We need the left of two arms that hold a robotic mower's caster behind its deck. One piece a year.

Measure from the mower's centre line, the lawn, and the front face of the caster bracket. The bracket takes two M4 screws in this arm, 16 mm left of centre, at heights 171 and 181. The deck offers two M6 studs. One is 84 mm ahead of the bracket face and 41 left, the other 189 ahead and 71 left. The arm rests on nuts or a pad there, its underside at heights 129 and 118, on a line that falls 6° toward the front; the studs stand square to it. The right arm needs its own half of the bracket, so stay left of centre.

The caster's wheel meets the lawn up to 78 mm behind the bracket face. Allow 55 N upward there as this arm's share, bumps included. It works outdoors on wet grass.

The studs need a nearly horizontal seat, the bracket an upright one across the mower, and the load between them bends the arm vertically. One folded sheet gives all three: an upright web, a 22 mm flange along its foot for the studs, and a tab turned 74° at the rear for the bracket.

I use 2.28 mm S355, laser-cut and bent, which needs no tool for a single piece, then zinc-plated against the wet. The web runs 16° off the centre line, following the studs. At the rear stud the moment is about 55 N × 162 mm = 8.9 N m. The web is some 38 mm high there, so it sees about 16 MPa before its small holes are counted.

The stud holes are 6.6 mm and lie 14 mm in from the outer face, which keeps washers and nuts off the bend. The tab ends 4 mm short of the centre line. The stepped upper edge and the remaining holes and windows carry nothing.

The part in build123d (millimetres):

```python
"""Outrigger left. The origin is on the lawn, in the plane of the bracket's front face and 31 left of the mower's centre line. x runs forward along the web's outer face, 16 degrees outward; y is the height; z points inward from that face."""

import math
from build123d import *

def sin(angle):
    return math.sin(math.radians(angle))


def cos(angle):
    return math.cos(math.radians(angle))


RIGHT, LEFT = SIDES = (-1, 1)
CLEAR = {3: 3.4, 4: 4.5, 5: 5.5, 6: 6.6, 8: 9, 12: 13}  # clearance holes
RIG_T, RIG_R = 2.28, 2.28
RIG_X = 31
RIG_SPLAY = 16
RIG_SLOPE = 6
RIG_Z, RIG_LEN, RIG_FLANGE, RIG_TAB = 138, 206, 22, (156, 198)
RIG_STUDS, STUD_IN = (194, 84), 14  # along the plate from its rear end; in from its outer face
BRACKET_SCREWS = [(s * 16, z) for z in (171, 181) for s in SIDES]


def outline(points):
    """A face through (x, y) or (x, y, corner radius)."""
    face = Face(Wire.make_polygon([p[:2] for p in points]))
    for p in (p for p in points if len(p) == 3):
        face = face.fillet_2d(p[2], [face.vertices().sort_by_distance((*p[:2], 0))[0]])
    return face if face.normal_at().Z > 0 else -face


def allowance(angle, radius, t):
    """Length of a bend in the flat."""
    return math.radians(abs(angle)) * (radius + (0.38 if radius <= t else 0.43) * t)


def fold(flat, t, bends):
    """Sheet from its flat. A bend is (start, end, angle, radius): the line where it begins, with its flange on the right; a flange takes along what was bent on it before."""
    base, solids = flat.face(), []
    for start, end, angle, radius in bends:
        a, along = Vector(*start), (Vector(*end) - Vector(*start)).normalized()
        out, length, width = along.cross(Vector(0, 0, 1)), (Vector(*end) - a).length, allowance(angle, radius, t)
        strip = lambda u, v: outline([(p.X, p.Y) for p in (a + out * u, a + out * v, a + out * v + along * length, a + out * u + along * length)])
        zone = strip(0, width)
        rest = base.cut(zone).faces().sort_by(lambda f: f.area)
        hinge = Axis(a + Vector(0, 0, t + radius), -along)
        swung = lambda solid: solid.translate(-out * width).rotate(hinge, angle)
        solids = [swung(solid) if (solid.center() - a).dot(out) > width else solid for solid in solids]
        for neck in base.intersect(zone).faces():
            root = min(neck.edges(), key=lambda e: (e.center() - a).dot(out))
            solids.append(Solid.revolve(Face.extrude(root, (0, 0, t)), angle, hinge))
        solids += [swung(Solid.extrude(f, (0, 0, t))) for f in rest[:-1]]
        base = rest[-1]
    return Solid.extrude(base, (0, 0, t)).fuse(*solids)


RIG_PLATES = {  # upper edge from the front to the rear, round holes, windows: distance along the plate, height
    LEFT: ([(205, 127), (197, 127), (194, 137), (200, 178, 2), (195, 179), (194, 175), (190, 176), (189, 182, 2), (183, 182), (182, 176), (158, 176), (157, 182, 2), (149, 183, 2), (148, 178),
            (130, 178, 4), (116, 166, 2), (112, 171, 2), (89, 172), (86, 167), (81, 173), (76, 173), (72, 166, 5), (57, 166, 8), (53, 191, 2), (39, 195), (33, 193), (6, RIG_TAB[1])],
           [(43, 161, 12), (21, 172, 7), (19, 153, 6), (12, 180, 7), (13, 190, 3), (46, 181, 4), (88, 156, 6), (96, 164, 3), (131, 169, 4), (161, 149, 3)],
           [(147, 144, 12, 6), (163, 164, 12, 9)]),
    RIGHT: ([(205, 127), (197, 127), (194, 135), (200, 178, 2), (195, 179), (194, 175), (190, 176), (189, 183, 2), (183, 183), (182, 178), (156, 179), (155, 183, 2), (146, 184, 2), (145, 179),
             (125, 180), (121, 184), (81, 184), (76, 167, 7), (54, 167, 9), (50, 189, 2), (35, 191), (33, 193), (6, RIG_TAB[1])],
            [(12, 177, 8), (20, 172, 6), (16, 154, 5), (46, 180, 4), (85, 170, 8), (99, 168, 6), (114, 170, 9), (122, 139, 3)],
            [(34, 170, 13, 10), (30, 148, 16, 7), (65, 145, 5, 9), (75, 144, 5, 9), (85, 143, 5, 9), (153, 152, 44, 36)]),
}
RIG_CURL = (81, 121, 184)  # rolled tab on the right plate
RIG_NOTCH, RIG_SPARE = (51, 12, 9), {RIGHT: (150, 7), LEFT: (19, 4)}  # across the right plate's lower bend: along, length, reach each way; unused hole in each flange: along, diameter
RIG_TURN = 90 - RIG_SPLAY
RIG_SETBACK = (RIG_R + RIG_T) * math.tan(math.radians(RIG_TURN / 2))
RIG_TAB_X = RIG_X - RIG_SETBACK  # where the flat of the rear tab begins


def rig_foot(along, up):
    """A point of the flat, measured along and above the plate's sloping lower face."""
    return along * cos(RIG_SLOPE) + up * sin(RIG_SLOPE), RIG_Z - along * sin(RIG_SLOPE) + up * cos(RIG_SLOPE)


def rig_flat(side):
    """The flat of an outrigger plate, and its bends."""
    edge, holes, windows = RIG_PLATES[side]
    root = RIG_R + RIG_T
    flange = 2 * root - allowance(90, RIG_R, RIG_T)  # up = flange - distance in from the outer face
    tab = RIG_SETBACK - allowance(RIG_TURN, RIG_R, RIG_T) - RIG_TAB_X  # along = tab + distance from the centre line
    hand = lambda p: (side * p[0], *p[1:])
    points = [(tab + 4, RIG_TAB[1], 2), (tab + 4, RIG_TAB[0], 2), (RIG_SETBACK + 2, RIG_TAB[0]), rig_foot(RIG_SETBACK + 2, root + 2),
              (*rig_foot(RIG_SETBACK + 2, flange - RIG_FLANGE), 2), (*rig_foot(RIG_LEN, flange - RIG_FLANGE), 2), rig_foot(RIG_LEN, root + 2), *edge]
    bends = [(rig_foot(0, root), rig_foot(RIG_LEN + 1, root), 90), ((RIG_SETBACK, RIG_TAB[1] + 1), (RIG_SETBACK, RIG_TAB[0] - 1), RIG_TURN)]
    with BuildSketch() as flat:
        add(outline([hand(p) for p in points]))
        if side == RIGHT:
            with Locations((-sum(RIG_CURL[:2]) / 2, RIG_CURL[2] + 5)):
                RectangleRounded(RIG_CURL[1] - RIG_CURL[0] - 4, 18, 1)
            with Locations(Pos(*hand(rig_foot(RIG_NOTCH[0], flange / 2))) * Rot(0, 0, RIG_SLOPE)):
                RectangleRounded(RIG_NOTCH[1], 2 * RIG_NOTCH[2] - flange, 1.2, mode=Mode.SUBTRACT)
            bends.append(((RIG_CURL[1], RIG_CURL[2] + 1), (RIG_CURL[0], RIG_CURL[2] + 1), 80))
        in_flange = [*((along, CLEAR[6]) for along in RIG_STUDS), RIG_SPARE[side]]
        round_holes = [*holes, *((*rig_foot(along, flange - STUD_IN), d) for along, d in in_flange), *((tab + x, z, CLEAR[4]) for x, z in BRACKET_SCREWS if x > 0)]
        for x, z, d in round_holes:
            with Locations((side * x, z)):
                Circle(d / 2, mode=Mode.SUBTRACT)
        for x, z, w, h in windows:
            with Locations(Pos(side * x, z) * Rot(0, 0, -side * RIG_SLOPE)):
                RectangleRounded(w, h, 1.2, mode=Mode.SUBTRACT)
    return flat.sketch, [(*(hand(a), hand(b))[::side], angle, RIG_R) for a, b, angle in bends]


side = LEFT

flat, bends = rig_flat(side)
with BuildPart() as plate:
    add(fold(flat, RIG_T, bends))

result = plate.part
```
